Between a robot's elbow and its wrist runs a straight, hollow link, with supply and data wires inside. The fittings at its two ends face each other with shoulders 84 mm across, 395.7 mm apart. From each shoulder a spigot 80.9 mm across reaches 26 mm into the link, and a 3 mm pin enters radially 4 mm from the shoulder, on the same side at both ends, to fix the angle and carry the earth. The elbow end sees up to 150 N m of bending, and the offset wrist twists the link with up to 80 N m. Weight here costs payload. We build 4,000 arms a year.

A plain round link is drawn tube: 6063-T6, 84 mm outside to run flush with the shoulders, with a 2 mm wall. Only the ends are machined.

Each end is bored to 81 mm for 27 mm. That gives the spigot a 0.05 mm gap for adhesive all round and 1 mm of room beyond its tip; boring also makes the seat round, which drawn tube isn't. The wall there is 1.5 mm, and bending gives 150,000/7,880 = 19 MPa before the pin hole's local rise, so strength is ample.

Stiffness matters more. Even 150 N m along the whole length would bend it by 150,000 × 396/(70,000 × 433,000) = 2 mrad.

The bond carries the load: 80 N m of twist is 0.3 MPa over the lap, and 150 N m of bending, taken as shear along the bond, peaks at 150,000/(π × 40.45² × 26) = 1.1 MPa. Both are little for a structural adhesive. The 3 mm holes are reamed through the wall for the pins.

CAD program (CadQuery, mm):

```python
"""Forearm tube."""

import cadquery as cq

FOREARM = 571.55
WRIST_2_OFFSET = 119.85
LEAD = 0.5
PIN = 3
PIN_LENGTH = 8

BRANCH = WRIST_2_OFFSET - 60
FORE_R = 42
FORE_WALL = 2
TUBE_SEAT = 0.5
LAP = 26
WRIST_END = 16
TUBE_PIN = 4  # from a tube's end to the pin that clocks and earths it
BEND_NOSE = 100
FORE_TUBE = FOREARM - BEND_NOSE - BRANCH - WRIST_END


def tube_profile(r, wall, length):
    seat, bore, deep = r - wall + TUBE_SEAT, r - wall, LAP + 1
    end = [(bore, deep + TUBE_SEAT), (seat, deep), (seat, LEAD), (seat + LEAD, 0), (r, 0)]
    return end + [(x, length - z) for x, z in reversed(end)]


profile = tube_profile(FORE_R, FORE_WALL, FORE_TUBE)
tube = cq.Workplane("XZ").polyline(profile).close().revolve(360, (0, 0, 0), (0, 1, 0))

pins = (
    cq.Workplane("YZ", origin=(FORE_R, 0, 0))
    .pushPoints([(0, TUBE_PIN), (0, FORE_TUBE - TUBE_PIN)])
    .circle(PIN / 2)
    .extrude(-PIN_LENGTH)
)

result = tube.cut(pins)
```
